- The pivot on which one robot finger swings in the end of a palm arm.
- Palm arm: 28 wide, with a 16.5 slot in the middle and 5.0 mm reamed holes in line through both walls.
- Finger: 16.2 wide, on two bronze bushes with 5 mm bores, each 4 long, at its outer faces.
- Fixed block between the finger's sides: 8 wide, with a 5.0 mm hole for the pin.
- Closing piece: a screw with a male M3 thread, reaching 7 into the pin from the arm's far face; the first 1.5 is plain.
- Load: up to 600 N across the axis in a full grip, shared by both sides.
- The slot's walls must not be pulled in on the finger.
- Both ends are in view; no slot or socket should show.
- 180 a year, three per robot.

Half the load, 300 N, acts at each bush, 5.0 mm from the middle of the palm's wall. The weakest section is the one with the thread inside: 300 × 5.0 / 10.4 mm³ = 144 MPa. C45 steel carries that with a good margin.

The shank is 4.97 across, for 0.03 of play, and 27.9 long. That length matters: the closing screw can squeeze the arm by 0.1 mm at most before it meets the pin, and the finger has 0.3 of side play.

The M3 thread is 8 deep, so the screw never bottoms. The head is 12.5 across and 4 high with a broad 2 mm chamfer. It is plain and is held with a collet key, so no drive shows. Shank and thread are turned on the bar, then the head.

The model, in build123d:

```python
"""Root pin."""

from functools import cache
from math import radians, tan
from build123d import *

SLIP = 0.03
PALM_TIP_W = 28
PIN_D = 5
PIN_HEAD_D = 12.5
PIN_HEAD_H = 4
PITCH = {2: 0.4, 2.5: 0.45, 3: 0.5, 4: 0.7, 5: 0.8, 6: 1, 8: 1.25}


def half_section(profile):
    """Half of a turned piece, from corners (diameter, z). A third number breaks that corner: a chamfer, or a radius if negative."""
    with BuildSketch(Plane.XZ) as section:
        Polygon(*[(p[0] / 2, p[1]) for p in profile], align=None)
        for d, z, edge in (p for p in profile if len(p) == 3):
            corner = section.vertices().sort_by_distance((d / 2, z, 0))[0]
            chamfer(corner, edge) if edge > 0 else fillet(corner, -edge)
    return section.sketch


def turned(profile):
    with BuildPart() as piece:
        revolve(half_section(profile), Axis.Z)
    return piece.part


def core_d(d):
    return round((d - PITCH[d]) * 20 + 0.01) / 20


def drill_depth(d, depth):
    return depth + 1.6 * PITCH[d]


def point(d):
    """Height of a carbide drill's point."""
    return d / 2 * tan(radians(20))


def cut(profile):
    add(turned(profile), mode=Mode.SUBTRACT)


def tap(d, depth):
    end = drill_depth(d, depth)
    cut([(0, 0), (d, 0), (d, -depth), (core_d(d), -depth), (core_d(d), -end), (0, -end - point(core_d(d)))])


def level(z, points, down=False):
    """Places on the face at z; down, if that face looks down."""
    return Locations(*[Location((x, y, z), (180 if down else 0, 0, 0)) for x, y in points])


PIN_TAP = 8


def pin_head():
    return [(0, PIN_HEAD_H), (PIN_HEAD_D, PIN_HEAD_H, 2), (PIN_HEAD_D, 0)]


def finger_pin_profile(grip):
    return [*pin_head(), (PIN_D - SLIP, 0), (PIN_D - SLIP, -grip + 0.1, 0.3), (0, -grip + 0.1)]


@cache
def make_finger_pin(grip):
    with BuildPart() as pin:
        revolve(half_section(finger_pin_profile(grip)), Axis.Z)
        with level(-grip + 0.1, [(0, 0)], down=True):
            tap(3, PIN_TAP)
    return pin.part


result = make_finger_pin(PALM_TIP_W)
```
